Four supports behind a mobile robot's lidar hold its deck steady when the robot brakes with an arm on top. They are out of the lidar's sight, so they may be stout.

1. Each stands on a 2 mm steel sheet with a 4.5 mm hole. An M4 x 10 screw comes up through it.
2. Each carries a 3 mm steel plate, with its underside 48 mm above that sheet and a 4.5 mm hole. The deck's M4 screw comes down through it and reaches 9.7 mm below the plate.
3. The body shell is lowered over them afterwards, through holes of 12.7 mm that lie 22 to 25 mm above the sheet.
4. Sideways load: 25 N at deck height, shared by the four. Downward: up to 25 N each.
5. The robot works indoors. We need 6,000 a year.

At 6 N each, bending is no problem: a 10 mm aluminium hexagon fixed at its foot moves less than 0.01 mm over 48 mm. What can give is the joint, where a narrow post rocks on its end face. So I take the widest standard bar that passes the shell. At 10 mm across flats it is 11.5 mm over the corners, inside the 12.7 mm hole, and its faces bear well outside the 4.5 mm holes.

Both ends are tapped M4, 11.5 mm deep. The upper screw needs 9.7 mm and the lower one 8 mm, so the pillar can go in either way up. Each drilling ends 14 mm in, leaving 20 mm solid between them.

6061-T6 bar is sawn, faced to length and tapped on a lathe, then anodised black. The flats give a spanner its hold.

The model, in build123d:

```python
"""Deck pillar."""

from math import radians, tan
from build123d import *

RAIL_Z = 109
SHEET = 2
FRAME_Z = 59
FRAME_TOP = FRAME_Z + SHEET
PILLAR_AF, PILLAR_TAP = 10, 11.5  # width across flats, and depth of thread at each end
POST_L = RAIL_Z - FRAME_TOP
ON_FLOOR = (Align.CENTER, Align.CENTER, Align.MIN)
CUT = Mode.SUBTRACT


def slope(angle):
    return tan(radians(angle))


def round_feature(d, start, end, draft=0.0, mode=Mode.ADD):
    """A boss or hole along z, d across at start, that narrows by its draft toward end."""
    h = abs(end - start)
    radii = (d / 2, d / 2 - h * slope(draft))[::1 if end > start else -1]
    with Locations((0, 0, min(start, end))):
        return Cone(*radii, h, align=ON_FLOOR, mode=mode) if draft else Cylinder(d / 2, h, align=ON_FLOOR, mode=mode)


with BuildPart() as part:
    with BuildSketch():
        RegularPolygon(PILLAR_AF / 2, 6, major_radius=False)
    extrude(amount=POST_L)
    for end, inward in ((0, 1), (POST_L, -1)):
        round_feature(4, end, end + inward * PILLAR_TAP, mode=CUT)
        round_feature(3.3, end, end + inward * (PILLAR_TAP + 2.5), mode=CUT)

result = part.part
```
